On an operating table's head plate, two locking gas springs hold the chosen angle. Each one ends on a lug that is welded to the plate's cross bar.

- Pivot: 32 mm from the bar's face.
- Bar: face 35 mm high; the pivot lies 0.5 mm below its middle.
- Spring end: 12 mm wide, beside the lug, its centre 6.5 mm from the lug's near face.
- It turns on an 8 mm shoulder screw with an M6 thread, which seats on that face and holds in the lug.
- Force: up to 3 kN, where the spring's lock gives way, in either direction and within 4° of the line from bar to pivot.
- Wiped with disinfectant; visible from below.
- 600 a year.

Each spring end sits between two of these lugs, 13 mm apart, on a hardened 8 mm clevis pin through both. The brief's screw in a single lug would be too weak. It stands out from one side, so 3 kN at 6.5 mm bends it with 19.5 N·m where it enters the lug: about 1800 MPa in the thread's 4.8 mm core, where even a 12.9 screw breaks at about 1200 MPa, and the shoulder's seat, a ring 1 mm wide, is too narrow to rely on for the rest. The pin is held on both sides, 21 mm apart from middle to middle of the lugs. There 3 kN makes at most 15.8 N·m, or about 310 MPa, and hardened 420 stainless bears three times that.

Each lug takes half the force, 1.5 kN, almost straight into the bar. As the pin bends, it presses at worst on the lugs' inner edges, 4 mm from the middle of the 8 mm plate, which makes 6 N·m. Just behind the hole the lug is about 21 mm wide, which gives 27 MPa in bending and 9 MPa direct. Stainless 304 yields at about 210 MPa, so the spring slips long before the lugs bend.

The 8 mm is more than strength asks. It gives the pin a seat as long as the pin is thick, so that it presses on the soft 304 with only 23 MPa.

The head plate's designer is asked to add the second lug on each spring end's other side, and to fit the pin, with 29 mm between its head and its clip, in place of the screw. With two lugs to each of the 600 spring ends, 1200 are made a year.

Round the pivot the head has a 10 mm radius. From there the sides widen to a 30 mm foot, which leaves 2 to 3 mm of the bar free above and below for the weld.

It is laser-cut with its hole slightly small. After welding, each pair is reamed to 8 mm in one pass, so that the pin goes straight through both, and polished together with the frame.

CAD program (build123d, mm):

```python
"""Gas spring lug, one of two at each spring end, about its pivot, which runs along y. The foot that is welded to the bar's face lies below, at z = -32."""

from math import acos, atan2, cos, dist, radians, sin, tan
from build123d import *

Y = Vector(0, 1, 0)
GAS_TIP = (-868, 812)
TIP_X = -910
TIP_BAR = (20, 35)


def closed_face(runs):
    """A face from runs of one point or of three (an arc), joined by straight lines."""
    edges = []
    for run, following in zip(runs, runs[1:] + runs[:1]):
        if len(run) == 3:
            edges.append(Edge.make_three_point_arc(*run))
        if (run[-1] - following[0]).length > 1e-6:
            edges.append(Edge.make_line(run[-1], following[0]))
    face = Face(Wire(edges))
    return face if face.normal_at().Z > 0 else -face


def outline(corners):
    """A face through corners (u, v), or (u, v, radius) where the corner is rounded."""
    points, runs = [Vector(c[0], c[1]) for c in corners], []
    for k, (corner, here) in enumerate(zip(corners, points)):
        back, ahead = (points[k - 1] - here).normalized(), (points[(k + 1) % len(points)] - here).normalized()
        radius, half = corner[2] if len(corner) > 2 else 0, acos(max(-1, min(1, back.dot(ahead)))) / 2
        runs.append([here + back * (radius / tan(half)), here + (back + ahead).normalized() * (radius / sin(half) - radius), here + ahead * (radius / tan(half))] if radius else [here])
    return closed_face(runs)


def belt(circles):
    """The face inside a belt laid anticlockwise round circles (u, v, radius); a negative radius is a hollow, none a corner."""
    circles = [(*c, 0)[:3] for c in circles]
    normals = [atan2(b[1] - a[1], b[0] - a[0]) - acos((a[2] - b[2]) / dist(a[:2], b[:2])) for a, b in zip(circles, circles[1:] + circles[:1])]
    runs = []
    for k, (u, v, radius) in enumerate(circles):
        turn = (normals[k] - normals[k - 1]) % radians(360) - radians(360) * (radius < 0)
        runs.append([Vector(u + radius * cos(normals[k - 1] + turn * f), v + radius * sin(normals[k - 1] + turn * f)) for f in ((0, 0.5, 1) if radius else (0,))])
    return closed_face(runs)


def side_plate(face, thickness, y=0, mode=Mode.ADD):
    """Extrudes a face drawn in x and z evenly about y."""
    extrude(Plane.XZ.offset(-y - thickness / 2) * face, thickness, mode=mode)


def turned(profile, plane=Plane.XY, mode=Mode.ADD):
    """Revolves corners (radius, height) about the plane's normal."""
    revolve(plane * (Plane.XZ * outline(profile)), Axis(plane.origin, plane.z_dir), mode=mode)


def drill(points, along, diameter, depth, sink=0):
    """Holes from the points; sink is the diameter of a 90 degree countersink. A hole at a thread's size is tapped."""
    radius = diameter / 2
    mouth = [(sink / 2, 0), (radius, sink / 2 - radius)] if sink else [(radius, 0)]
    for point in points:
        turned([(0, 0), *mouth, (radius, depth), (0, depth)], Plane(origin=point, z_dir=along), Mode.SUBTRACT)


def cross_holes(points, diameter, width):
    """Holes along y at (x, z), through a piece of that width."""
    drill([(x, -width / 2, z) for x, z in points], Y, diameter, width)


reach = GAS_TIP[0] - TIP_X - TIP_BAR[0] / 2
foot = 30
radius = 10
thickness = 8
bore = 8  # plain, reamed in line with the second lug's for the clevis pin

with BuildPart() as part:
    side_plate(belt([(-foot / 2, -reach), (foot / 2, -reach), (0, 0, radius)]), thickness)
    cross_holes([(0, 0)], bore, thickness)

result = part.part
```
